- Two of these hold a heavy roller behind a cross beam, one at each end; 3,000 a year.
- Measure from the roller's axle line. The beam, a 50.8 mm square tube with a 4 mm wall, has its centre line 322 mm ahead and at the same level as the arm. It meets the arm at a right angle.
- A pillow block hangs beneath, with a foot 140 mm long and 38 mm wide centred on the axle. Two upright M12 bolts sit 52.5 mm ahead of and behind the axle.
- With the machine lifted, the block pulls down with 1,150 N. In work it pulls rearward with up to 1,000 N.
- The machine works and stands outdoors.

The arm is a cantilever from the beam, loaded mainly at the axle. The bending at the corner is 1,150 N × 322 mm = 370 Nm. In 50.8 mm square S355 tube with a 4 mm wall that is only 36 MPa. The wall is chosen for the corner, where an unstiffened mitre lets the tube faces distort and the local stress is several times higher.

The front is sawn at 45 degrees to meet the beam. The rear is cut square 70 mm behind the axle, level with the end of the block's foot, and stays open.

Two 13.5 mm holes go through both walls. No sleeve supports the tube between them, so the bolts are limited to 30 Nm, about 12 kN each. More torque would press the walls in. With its holes on the centre line, one arm turned over serves the other side.

CAD program (CadQuery, mm):

```python
"""Arm. Along y from the axle; turned over, it serves on the left."""

import cadquery as cq

BLOCK_BOLTS = 105
BOLT_HOLE = 13.5
TUBE = 50.8
FRAME_WALL, FRAME_R = 4, 6  # of beam and arms, whose butt-welded mitres carry the lifted drum
ARM_TAIL = 70
BEAM_Y = 322
BLOCK_BOLT_YS = (-BLOCK_BOLTS / 2, BLOCK_BOLTS / 2)


def square_bar(side, radius):
    return (
        cq.Workplane("XZ", origin=(0, -ARM_TAIL, 0))
        .rect(side, side)
        .extrude(-(ARM_TAIL + BEAM_Y + TUBE))
        .edges("|Y")
        .fillet(radius)
    )


def square_tube(side, wall, radius):
    return square_bar(side, radius).cut(square_bar(side - 2 * wall, radius - wall))


mitre = (
    cq.Workplane("XY")
    .polyline([(-TUBE, BEAM_Y - TUBE), (TUBE, BEAM_Y + TUBE), (-TUBE, BEAM_Y + TUBE)])
    .close()
    .extrude(TUBE, both=True)
)

bolt_holes = (
    cq.Workplane("XY")
    .pushPoints([(0, y) for y in BLOCK_BOLT_YS])
    .circle(BOLT_HOLE / 2)
    .extrude(TUBE, both=True)
)

arm = square_tube(TUBE, FRAME_WALL, FRAME_R).cut(mitre).cut(bolt_holes)

result = arm
```
